As a withdrawable breaker rolls into its cabinet, a tab at its upper right corner works the cabinet's lock for the control plug. Taking x from the breaker's middle, y rearward from the lock tongues and z up from the floor, the tab needs an upright front face 20 mm wide at x 276, y −39, reaching z 654, while the closed door stands at y −60. The only support is a side strip with its front face at y 48, already held by two M6 screws at x 302, z 508 and 624; its own side wall rises at x 317 with a 2 mm inside bend, the housing's roof lies at z 492, and a barrier behind ends at z 642 (1,500 a year; the lock's force is still to be measured).

The tab stands 48 + 39 = 87 mm in front of its support, so the bracket must be stiff over that reach and still be simple. One blank of 2 mm DC01, cut by laser and folded three times, does it.

An upright web spans the distance. One fold gives it a foot against the strip, another a flange along its top, and from that flange the tab turns up. Foot and flange keep the thin web from swaying.

The foot has no screws of its own. Two 6.6 mm holes put it under the strip's screws, 116 mm apart, which also keeps it from tilting. It ends at x = 314.5, 0.5 mm short of the strip's bend, and 1 mm above the roof.

The tab's upper corners have a radius of 6 mm, as hands pass there. The part is tumbled and powder-coated, but left bare round the screws, which earth it.

The part in build123d (millimetres):

```python
"""Plug striker. Its tab works the cabinet's lock for the control plug; its foot lies on the right side strip, under the strip's screws."""

import math
from build123d import *

REAR = (0, 1, 0)
FRONT = (0, -1, 0)
ON_BASE = (Align.CENTER, Align.CENTER, Align.MIN)


def polar(centre, radius, angle):
    return centre[0] + radius * math.cos(math.radians(angle)), centre[1] + radius * math.sin(math.radians(angle))


def heading(a, b):
    return math.degrees(math.atan2(b[1] - a[1], b[0] - a[0]))


TOP_Z = 492
BARRIER_T = 2
BARRIER_HALF = 319
BARRIER_Y = 50
BARRIER_TOP = 642
STRIP_SCREW_X, STRIP_SCREW_Z = 302, (508, 624)
STRIKER_X, STRIKER_LOW, STRIKER_FRONT, STRIKER_CORNER, STRIKER_LEG = 261, 520, -39, 15, 16
STRIKER_TAB_X, STRIKER_TAB_W, STRIKER_TAB_H, STRIKER_TAB_R = 276, 20, 12, 6
STRIKER_BACK, STRIKER_END = BARRIER_Y - BARRIER_T, BARRIER_HALF - 2 * BARRIER_T - 0.5


def outline(points):
    """A face through corners (u, v), or (u, v, radius) where the corner is round."""
    if sum(a[0] * b[1] - b[0] * a[1] for a, b in zip(points, points[1:] + points[:1])) < 0:
        points = points[::-1]
    corners = []
    for before, here, after in zip(points[-1:] + points[:-1], points, points[1:] + points[:1]):
        p = Vector(here[:2])
        if len(here) == 2:
            corners.append([p])
            continue
        u, v = (Vector(before[:2]) - p).normalized(), (Vector(after[:2]) - p).normalized()
        half, r = math.acos(u.dot(v)) / 2, here[2]
        corners.append([p + u * (r / math.tan(half)), p + (u + v).normalized() * (r / math.sin(half) - r), p + v * (r / math.tan(half))])
    edges = []
    for corner, following in zip(corners, corners[1:] + corners[:1]):
        if len(corner) == 3:
            edges.append(Edge.make_three_point_arc(*corner))
        if (following[0] - corner[-1]).length > 1e-6:
            edges.append(Edge.make_line(corner[-1], following[0]))
    return Face(Wire(edges))


def sheet_faces(line, t, r):
    """Both faces of a bent sheet of thickness t that lies on the right of the line, with inside radius r."""
    ways = [heading(a, b) for a, b in zip(line, line[1:])]
    near, far = [line[0]], [polar(line[0], t, ways[0] - 90)]
    for p, a, b in zip(line[1:], ways, ways[1:]):
        bend = (b - a + 180) % 360 - 180
        near.append((*p, r if bend > 0 else r + t))
        far.append((*polar(p, t / math.cos(math.radians(bend / 2)), a + bend / 2 - 90), r + t if bend > 0 else r))
    return near + [line[-1]], far + [polar(line[-1], t, ways[-1] - 90)]


def folded(line, t, r):
    near, far = sheet_faces(line, t, r)
    return outline(near + far[::-1])


def drill(d, depth, way, *places):
    """Holes in the open part, from each place along way."""
    with Locations(*[Plane(p, z_dir=way) for p in places]):
        Cylinder(d / 2, depth, align=ON_BASE, mode=Mode.SUBTRACT)


t, under = BARRIER_T, BARRIER_TOP - BARRIER_T
front, rear, leg, foot = STRIKER_FRONT + 2 * t, STRIKER_BACK - 2 * t, BARRIER_Y - STRIKER_LEG, TOP_Z + 1
web = [(front, under - t), (front, STRIKER_LOW + STRIKER_CORNER, 2), (front + STRIKER_CORNER, STRIKER_LOW, 2), (leg, STRIKER_LOW, 2), (leg, foot), (rear, foot), (rear, under - t)]
tab = [(front + t, under), (STRIKER_FRONT, under), (STRIKER_FRONT, BARRIER_TOP + STRIKER_TAB_H)]
with BuildPart() as striker:
    extrude(Plane.YZ.offset(STRIKER_X) * outline(web), t)
    extrude(Plane.XY.offset(foot) * folded([(STRIKER_X, rear - t), (STRIKER_X, STRIKER_BACK), (STRIKER_END, STRIKER_BACK)], t, t), under - t - foot)
    extrude(Plane.XZ.offset(-front) * folded([(STRIKER_X, under - 4), (STRIKER_X, BARRIER_TOP), (STRIKER_TAB_X + STRIKER_TAB_W / 2, BARRIER_TOP)], t, t), rear - 2 * t - front, dir=REAR)
    extrude(Plane.YZ.offset(STRIKER_TAB_X) * folded(tab, t, t), STRIKER_TAB_W / 2, both=True)
    fillet(striker.edges().filter_by(Axis.Y).group_by(Axis.Z)[-1], STRIKER_TAB_R)
    fillet(striker.edges().filter_by(Axis.Y).group_by(Axis.X)[-1], t)
    drill(6.6, t, FRONT, *[(STRIP_SCREW_X, STRIKER_BACK, z) for z in STRIP_SCREW_Z])

result = striker.part
```
